The floor of our rack console is a 1 mm steel sheet, 388 mm between its side walls and flat over the middle 386 mm. It needs stiffening at two places, under the keyboard and under the palm rest, with the same part: 60,000 a year. Measured from the floor's upper face, the keyboard's plate and the palm rest's ribs stand on it at a height of 10.2 mm. The plate touches it with round flats of 6 mm on its centre line. Somebody leaning on the palm rest puts 100 N on it, at worst in the middle. Two M2 earth screws come up through it, 90 mm either side of the middle. It is plated together with the floor.

A top hat gets the height with little metal and gives two flanges to spot-weld to the floor. It is 1 mm DC01, the same kind of steel as the floor, so it welds and plates with it.

With 100 N in the middle of 388 mm the moment is 9.7 N m. The hat's own modulus is about 148 mm³, so it sees about 65 MPa, where DC01 can yield from 140. The welded floor only helps.

The top is 16 mm wide, with 12.4 mm flat between the bends, enough for the 6 mm seats. Each flange is 10 mm wide. The length is 380 mm, which keeps the ends off the floor's bends.

The section is constant, so it is roll-formed and cut to length. The two 2.8 mm earth-screw holes are punched in the flat strip first.

The model, in FreeCAD:

```python
"""Cross member. A top hat, spot-welded across the floor: one under the keys, one under the palm rest.
z = 0 lies 3.5 mm below the floor's upper face, on which the flanges rest."""

import FreeCAD as App
import Part
from FreeCAD import Vector

SHEET = 1
BEND_R = 0.8
TRAY_Z = 2.5
FLOOR = TRAY_Z + SHEET
BEAM_X = 190
BEAM_W = 16
BEAM_FLANGE = 10
BEAM_TOP = 13.7
EARTH_X = (90, -90)

BEND = BEND_R + SHEET

outer = BEAM_W / 2
inner = outer - SHEET
edge = outer + BEAM_FLANGE

profile = [
    # underside
    (-edge, FLOOR),
    (-inner, FLOOR),
    (-inner, BEAM_TOP - SHEET),
    (inner, BEAM_TOP - SHEET),
    (inner, FLOOR),
    (edge, FLOOR),
    # and back over the top
    (edge, FLOOR + SHEET),
    (outer, FLOOR + SHEET),
    (outer, BEAM_TOP),
    (-outer, BEAM_TOP),
    (-outer, FLOOR + SHEET),
    (-edge, FLOOR + SHEET),
]
points = [Vector(-BEAM_X, y, z) for y, z in profile]
member = Part.Face(Part.makePolygon(points + points[:1])).extrude(Vector(2 * BEAM_X, 0, 0))


def bend_edges(shape, heights):
    """The lengthwise edges at these heights, without those of the flanges' rims."""
    found = []
    for e in shape.Edges:
        c = e.CenterOfMass
        if abs(c.x) < 1 and abs(c.y) < outer + 0.1 and any(abs(c.z - h) < 0.01 for h in heights):
            found.append(e)
    return found


# outside of the bends, then inside
member = member.makeFillet(BEND, bend_edges(member, (FLOOR, BEAM_TOP)))
member = member.makeFillet(BEND_R, bend_edges(member, (FLOOR + SHEET, BEAM_TOP - SHEET)))

earth_holes = [
    Part.makeCylinder(2.8 / 2, BEAM_TOP - FLOOR, Vector(x, 0, FLOOR))
    for x in EARTH_X
]

result = member.cut(earth_holes)
Part.show(result)
```
